When the fingers pull the trigger of a toy glove, this rack turns a pinion in the right side arm. Sizes in mm; x rearward and z up from the wrist axis, y outward from the glove's middle.
- Pinion: module 1, 20°, ten teeth shifted by 0.4, axis at x −51.4, z −74.8, below the rack. Teeth from y 48.2 outward; inside that a plain 7 mm hub.
- Travel: 25 rearward, from rest.
- Trigger: its side face is at y 38, with a socket 15.81 x 2.01 at the mouth, narrowing by 0.6° a side and reaching in to y 31.5, centred at x −70, z −69.5. It has to be a push fit.
- The arm's inner wall lies between, y 43.5 to 45.1, with a slot along x. The end of that slot stops the pull. Ribs on the wall guide the rack: one above it at z −65.2, and two below it at z −71.2, before and behind the pinion.
- Another rack runs past at y 52.2.
- Load: 20 N in use, 50 N against the stop.
- Greased; 50,000 a year.

Acetal slides well on ABS and makes good small teeth, so the rack is moulded in it, drawn along the teeth and the tongue together.

A pull of 25 mm is eight pitches of 3.14 mm, which takes nine teeth. The body is 29.3 mm long for that. The teeth point down at the pinion, with their pitch line at z −69.4, which is 5.4 mm above its axis because of the shift. They end at y 51.7, clear of the rack outside.

A 1.6 mm plate closes the inner ends of the teeth. It stiffens them and stays 0.3 mm above the pinion's plain hub.

The tongue passes through the arm's slot into the trigger. It is thin in height but 16 mm long in the direction of pull, so it hardly notices the load: 20 N at about 12 mm gives 2.8 MPa. The pinion also pushes the rack up, with 20 x tan 20° = 7.3 N. The rib above keeps it in mesh; even without that rib, the tongue would see only 8 MPa across its thin side. The same tongue meets the end of the slot, so with a straight wrist a hard squeeze goes into the arm and not through the teeth.

The part in FreeCAD (millimetres):

```python
"""Right trigger rack."""

import math
import FreeCAD as App
import Part
from FreeCAD import Vector

WALL = 1.6
PLAY = 0.2
FINE = 0.6
MODULE, PRESSURE, BACKLASH = 1, 20, 0.2
PITCH = math.pi * MODULE
PINION_TEETH, PINION_SHIFT = 10, 0.4
PINION_R = MODULE * PINION_TEETH / 2
PINION_MESH = PINION_R + PINION_SHIFT
ARM_ANGLE = 46
ARM_Y = 43.5
SEAM_Y = 52
PINION_UV = (-89.5, -15)
TONGUE_X, TONGUE_Y, TONGUE_Z = (-78, -62), 31.5, (-70.6, -68.4)  # joins each rack to the trigger
TRIGGER_RACK_X, TRIGGER_RACK_Z = (-79.2, -49.9), (-71, -65.3)


def polar(r, angle, u=0, v=0):
    return u + r * math.cos(math.radians(angle)), v + r * math.sin(math.radians(angle))


def on_arm(u, v):
    return polar(v, ARM_ANGLE + 90, *polar(u, ARM_ANGLE))


PINION_X, PINION_Z = on_arm(*PINION_UV)


def rack_teeth(tooth_at, start, end, line, way):
    """Corners of the rack teeth between start and end, on that pitch line and pointing that way."""
    lean, half = math.tan(math.radians(PRESSURE)), PITCH / 4 - BACKLASH / 4
    places = [tooth_at + k * PITCH for k in range(math.ceil((start - tooth_at) / PITCH), math.floor((end - tooth_at) / PITCH) + 1)]
    profile = [(-1, -1.2 * MODULE), (-1, MODULE), (1, MODULE), (1, -1.2 * MODULE)]
    return [(u + flank * (half - high * lean), line + way * high) for u in places for flank, high in profile]


def make_right_trigger_rack():
    (front, rear), (low, high), back = TRIGGER_RACK_X, TRIGGER_RACK_Z, ARM_Y + WALL + PLAY
    teeth = rack_teeth(PINION_X, front + 2, rear - 1.2, PINION_Z + PINION_MESH, -1)

    plate = Part.makeBox(rear - front, WALL, high - low, Vector(front, back, low))

    corners = [(front, high), (front, teeth[0][1]), *teeth, (rear, teeth[0][1]), (rear, high)]
    points = [Vector(x, back + WALL, z) for x, z in corners]
    profile = Part.Face(Part.makePolygon(points + points[:1]))
    toothed = profile.extrude(Vector(0, SEAM_Y - 0.3 - back - WALL, 0))

    # The tongue narrows towards its free end
    (x0, x1), (z0, z1) = TONGUE_X, TONGUE_Z
    inset = (back - TONGUE_Y) * math.tan(math.radians(FINE))
    tongue = Part.makeWedge(
        x0 + inset, TONGUE_Y, z0 + inset, z0, x0,
        x1 - inset, back, z1 - inset, z1, x1,
    )

    return plate.multiFuse([toothed, tongue]).removeSplitter()


result = make_right_trigger_rack()
Part.show(result)
```
